A hollow spindle carries the hose boom of a washing robot and turns in two plain bushes. Your part closes the bush housing and holds the upper bush. Heights are from the housing's base.

The housing is a 32 mm hexagon up to 10, then 31.5 mm round up to its top at 34. Inside is an M27 x 1.5 thread down to 23, then a 25.5 mm bore. The lower bush, 25 mm outside and 15 inside, ends at 19; 6 bar of water can push it up with about 106 N through the spindle. The spindle is 20 mm above that, and its head begins at 56.5. The upper bush is 20 by 22 by 8 mm, is pressed in, and must be centred at 52. It takes 1.8 kN sideways.

A parking plunger with an M10 x 1 body points radially at the spindle at height 41. Everything gets wet. One per robot, 200 a year.

This piece is a threaded cap with a long neck, so I turn it from 32 mm hexagon bar. The hexagon gives the spanner its grip and a flat for the plunger. Stainless 304 stands the water, and is passivated.

The flange seats on the housing at 34, and the M27 thread ends in a relief so that it can. The 22 mm bush seat runs from 48 to 56, half a millimetre under the spindle's head. Below it the bore opens to 20.6 mm, so only the bush touches the spindle.

A 24.4 mm nose reaches down to 19.2. It leaves the lower bush 0.2 mm of play, yet stops it when the water lifts it.

The side load acts 18 mm above the flange: 1.8 kN × 18 mm = 32 N m. In the relief, 24.6 mm outside and 20.6 inside, that is 44 MPa. The plunger's M10 x 1 hole goes through one flat into the bore.

CAD program (CadQuery, mm):

```python
"""Swivel cap. Its flange seats on the housing; it carries the upper bush, and its nose keeps the lower one down against the water. The plunger's thread faces +y."""

import math

import cadquery as cq

CAP_THREAD = (27, 1.5, 25.5)
SWIVEL_HEX = 32
SWIVEL_H = 34
SWIVEL_SEAT = 7
CAP_DEEP = 11
CAP_TOP = 56
LOWER_BUSH, UPPER_BUSH, SWIVEL_FLOAT = (15, 25, 12), (20, 22, 8), 0.2  # 100 N at the boom's hose end puts 1.8 kN on each bush, at most 11 MPa
SWIVEL_SHOULDER = SWIVEL_SEAT + LOWER_BUSH[2]
PARK_Z = 41
PARK_THREAD = (10, 1, 17)


def half_section(points):
    """A turned piece's half section about z, through (diameter, z)."""
    return cq.Workplane("XZ").polyline([(d / 2, z) for d, z in points]).close()


def hexagon(flats, z):
    return cq.Workplane("XY", origin=(0, 0, z)).polygon(6, flats / math.cos(math.radians(30)))


nose, thread, bore, (_, seat, deep) = SWIVEL_SHOULDER + SWIVEL_FLOAT, SWIVEL_H - CAP_DEEP + 1, UPPER_BUSH[0] + 0.6, UPPER_BUSH

turned = half_section([
    (bore, nose + 0.3), (bore + 0.6, nose),
    (24.4 - 0.6, nose), (24.4, nose + 0.3),
    (24.4, thread - 0.3), (CAP_THREAD[0], thread + 1),
    (CAP_THREAD[0], SWIVEL_H - 3), (24.6, SWIVEL_H - 3),
    (24.6, SWIVEL_H), (40, SWIVEL_H), (40, CAP_TOP),
    (seat + 1, CAP_TOP), (seat, CAP_TOP - 0.5),
    (seat, CAP_TOP - deep), (bore, CAP_TOP - deep),
]).revolve(360, (0, 0), (0, 1))

plunger_hole = (
    cq.Workplane("XZ", origin=(0, SWIVEL_HEX / 2, PARK_Z))
    .circle(PARK_THREAD[0] / 2)
    .extrude(SWIVEL_HEX / 2)
)

cap = hexagon(SWIVEL_HEX, nose).extrude(CAP_TOP - nose).intersect(turned).cut(plunger_hole)

result = cap
```
